- The compartment floor and chassis lid of a delivery robot.
- Datum: floor under the drive axle; y forward, in mm. Underside at z 332.
- Body skin: inside 494 wide, y −200 to 797.
- Chassis flanges below: x 143 to 177 each side. M6 at x ±155, y −137, 207.5, 593 and 640; bulkhead feet share the first three.
- Four cargo trays, 196 × 306, centred at x ±110, y 35 and 421, carry 441 N together. Each has M5 screws at x ±54 and ±124, 123 before and behind its centre. Drives and electronics below them need access.
- A plastic skirt hangs at x ±196, y −137, 207.5 and 593, and two bumpers in front, at x ±40, y 778, x ±140, y 768 and x ±193, y 684. They grow or shift 3 lengthwise.
- Fan at x −110, speaker at x 110, both y 705; scanner below at x 0, y 725. Their M4 screws stand on squares of 50, 44 and 40. Cables rise at x 0, y 648, and to the latches at x ±70 and ±95, y −144, 214.5, 241.5 and 600.
- Damp, some grit.
- 30 a year.

Nearly everything bolts to this piece, so it should be one flat sheet with every hole placed in one laser cut. I take 3 mm 5052, left bare: outside the chassis the wheels throw spray at its underside, but this alloy stands that. The outline stays 4 mm inside the body skin. At the tail the skirt's rim stands above the sheet and draws in, so only about 2 mm is left at the corners there. Forty degrees of cooling bring the skirt's tail, 400 mm from its round holes, 1.2 mm nearer, which still clears. The full 3 mm does not: the skirt would then press on the sheet's corners. So the tail edge, corners included, must still be moved 2 mm forward: 2 + 2 − 3 leaves about 1 mm, and no hole is near.

Four hatches, 104 × 228 mm, lie under the trays, which cover them. They end at x 140, just short of the chassis flanges, so the outer side of each tray bears on sheet that these carry, and 72 mm of sheet remains down the middle. Up to half the cargo, 220 N, rests on that strip and goes round the hatches to the flanges. The 158 mm band between front and rear hatches takes half of this, 110 N in the middle of 286 mm: 33 MPa and a sag of about 2 mm, where 5052-H32 yields at 190 MPa.

The skirt is fixed by round holes at its middle pair. Its other four points and the six bumper points get slots 13 × 6.6 mm. A 6 mm shoulder can move 3.5 mm each way there.

Trays are screwed into clinch nuts, so nobody has to hold a nut below. Fan and speaker sit over rows of 5 mm slots, which leave the sheet stiff between them.

The model, in CadQuery:

```python
"""Deck. Its underside lies on z = 0 here, which is 332 above the floor; x and y are measured from the middle of the drive axle."""

import math
import cadquery as cq

SIDES = (1, -1)
CLEAR = {4: 4.5, 5: 5.5, 6: 6.6}  # clearance holes, ISO 273
CLINCH = {5: 6.4}  # hole
SLIDE_SLOT = (6.6, 13)

HALF, WALL = 250, 3
SIDE_R, WIDEST_Y = 6000, 35  # the sides are barrelled in plan
TAIL_Y, TAIL_CORNER_R = -203, 42
NOSE_Y, NOSE_Z, NOSE_LEAN = 806, 300, 10
NOSE_BOW_R, NOSE_CORNER_R = 1500, 85  # plan of the nose
SEAMS, GAP = (-160, 228, 616), 2


def nose_y(z):
    return NOSE_Y - (z - NOSE_Z) * math.tan(math.radians(NOSE_LEAN))


DOORS = {"rear": (SEAMS[0] + GAP / 2, SEAMS[1] - GAP / 2), "front": (SEAMS[1] + GAP / 2, SEAMS[2] - GAP / 2)}
SHEET = 3
FLANGE_X = 155
HORN_Y = 662
DECK_Z = 332
FLOOR_Z = DECK_Z + SHEET
BULKHEADS = {"Rear": (DOORS["rear"][0], 1), "Middle": (SEAMS[1] + SHEET / 2, -1), "Front": (DOORS["front"][1], -1)}  # back face, and the way its flanges point
BAYS = {"rear": (DOORS["rear"][0] + SHEET, SEAMS[1] - SHEET / 2), "front": (SEAMS[1] + SHEET / 2, DOORS["front"][1] - SHEET)}  # between the bulkheads
BAY_MID = {door: sum(ends) / 2 for door, ends in BAYS.items()}
JAMBS = {"Tail": ("rear", 1), "Rear middle": ("rear", -1), "Front middle": ("front", 1), "Nose": ("front", -1)}
FOOT_HOLE = 22
CLEATS = {"rear": -137, "middle": 207.5, "front": 593}
CLEAT_X = 196
BUMPER_FIXINGS = [(40, 778), (140, 768), (193, 684)]  # x, y
LATCH_T = 24
DECK_GAP = 4
TRAY_X = (12, 208)
TRAY_HOLES = [(x, k * 123) for x in (-56, 14) for k in (-1, 1)]
HATCH_X, HATCH_L, HATCH_R = (36, 140), 228, 8  # under each tray: the drives at the rear; at the front, every screw and plug on the electronics tray


def jamb_y(jamb, inward=0.0):
    door, way = JAMBS[jamb]
    return BAYS[door][way < 0] + way * inward


LATCH_LEAD_X = 95
LATCH_PULL_X = 70
GROMMET_SIZES = {"Trunk grommet": 36, "Latch grommet": 14}  # hole
GROMMETS = {
    "Trunk grommet": [(0, 648)],
    "Latch grommet": [(s * x, jamb_y(jamb, LATCH_T / 2)) for s in SIDES for jamb in JAMBS for x in (LATCH_LEAD_X, LATCH_PULL_X)],
}
GRILLE_SLOT, GRILLE_PITCH = 5, 9
FAN_BORE, SPEAKER_BORE, FAN_AT, SPEAKER_AT = 57, 40, (-110, 705), (110, 705)
UNITS = {"Scanner": ((0, 725), 40), "Fan": (FAN_AT, 50), "Speaker": (SPEAKER_AT, 44)}  # middle, and the pitch of the screws


def plan(half, tail, nose, tail_r, nose_r, wall):
    """The outline seen from above: a straight tail, barrelled sides, a bowed nose and four round corners."""
    side, side_r = cq.Vector(half - SIDE_R + wall, WIDEST_Y), SIDE_R - wall
    bow, bow_r = cq.Vector(0, nose - NOSE_BOW_R + wall), NOSE_BOW_R - wall
    rear = cq.Vector(side.x + math.sqrt((side_r - tail_r) ** 2 - (tail + tail_r - WIDEST_Y) ** 2), tail + tail_r)
    a, b, span = side_r - nose_r, bow_r - nose_r, (bow - side).Length
    along, way = (a * a - b * b + span * span) / (2 * span), (bow - side).normalized()
    front = side + way * along + cq.Vector(-way.y, way.x) * math.sqrt(a * a - along * along)

    def corner(centre, r, start, end):
        return [centre + v.normalized() * r for v in (start, start.normalized() + end.normalized(), end)]

    back = corner(rear, tail_r, cq.Vector(0, -1), rear - side)
    fore = corner(front, nose_r, front - side, front - bow)
    right = [*back, cq.Vector(half, WIDEST_Y), *fore]
    left = [cq.Vector(-p.x, p.y) for p in reversed(right)]
    points = [*right, cq.Vector(0, nose), *left]
    outline = cq.Workplane("XY").moveTo(points[0].x, points[0].y)
    for through, end in zip(points[1::2], points[2::2]):
        outline = outline.threePointArc(through, end)
    return outline.close()


def deck_outline():
    wall = WALL + DECK_GAP
    nose = nose_y(FLOOR_Z) - wall / math.cos(math.radians(NOSE_LEAN))
    return plan(HALF - wall, TAIL_Y + wall, nose, TAIL_CORNER_R - wall, NOSE_CORNER_R - wall, wall)


def foot_y(name):
    return BULKHEADS[name][0] + BULKHEADS[name][1] * FOOT_HOLE


BODY_BOLTS = [(side * FLANGE_X, foot_y(name)) for side in SIDES for name in BULKHEADS]
DECK_SCREWS = [(side * FLANGE_X, HORN_Y - FOOT_HOLE) for side in SIDES]
BUMPER_SCREWS = [(side * x, y) for side in SIDES for x, y in BUMPER_FIXINGS]
BELT_CLAMPS = [(side * CLEAT_X, CLEATS["middle"]) for side in SIDES]
BELT_SLIDES = [(side * CLEAT_X, CLEATS[end]) for end in ("rear", "front") for side in SIDES]
TRAY_SCREWS = [(side * (sum(TRAY_X) / 2 + x), mid + y) for side in SIDES for mid in BAY_MID.values() for x, y in TRAY_HOLES]
UNIT_SCREWS = [(x + i * pitch / 2, y + j * pitch / 2) for (x, y), pitch in UNITS.values() for i in (-1, 1) for j in (-1, 1)]

# The floor of the compartments and the lid of the chassis
deck = (
    deck_outline()
    .extrude(SHEET)
    .pushPoints(BODY_BOLTS + DECK_SCREWS)
    .circle(CLEAR[6] / 2)
    .cutBlind(SHEET)
    .pushPoints(BELT_CLAMPS)
    .circle(CLEAR[5] / 2)
    .cutBlind(SHEET)
    # Upright slots, long in y, for shoulder screws
    .pushPoints(BELT_SLIDES + BUMPER_SCREWS)
    .slot2D(SLIDE_SLOT[1], SLIDE_SLOT[0], 90)
    .cutBlind(SHEET)
    .pushPoints(TRAY_SCREWS)
    .circle(CLINCH[5] / 2)
    .cutBlind(SHEET)
    .pushPoints(UNIT_SCREWS)
    .circle(CLEAR[4] / 2)
    .cutBlind(SHEET)
)
for name, points in GROMMETS.items():
    deck = deck.pushPoints(points).circle(GROMMET_SIZES[name] / 2).cutBlind(SHEET)

# hatches under the trays; grilles under the fan and the speaker
hatches = (
    cq.Workplane("XY")
    .pushPoints([(side * sum(HATCH_X) / 2, y) for side in SIDES for y in BAY_MID.values()])
    .rect(HATCH_X[1] - HATCH_X[0], HATCH_L)
    .extrude(SHEET)
    .edges("|Z")
    .fillet(HATCH_R)
)
deck = deck.cut(hatches)
for d, (x, y) in ((FAN_BORE, FAN_AT), (SPEAKER_BORE, SPEAKER_AT)):
    rows = d // GRILLE_PITCH
    for offset in ((k - (rows - 1) / 2) * GRILLE_PITCH for k in range(rows)):
        length = round(math.sqrt(d * d - 4 * offset * offset)) - 2
        deck = deck.pushPoints([(x, y + offset)]).slot2D(length, GRILLE_SLOT).cutBlind(SHEET)

result = deck
```
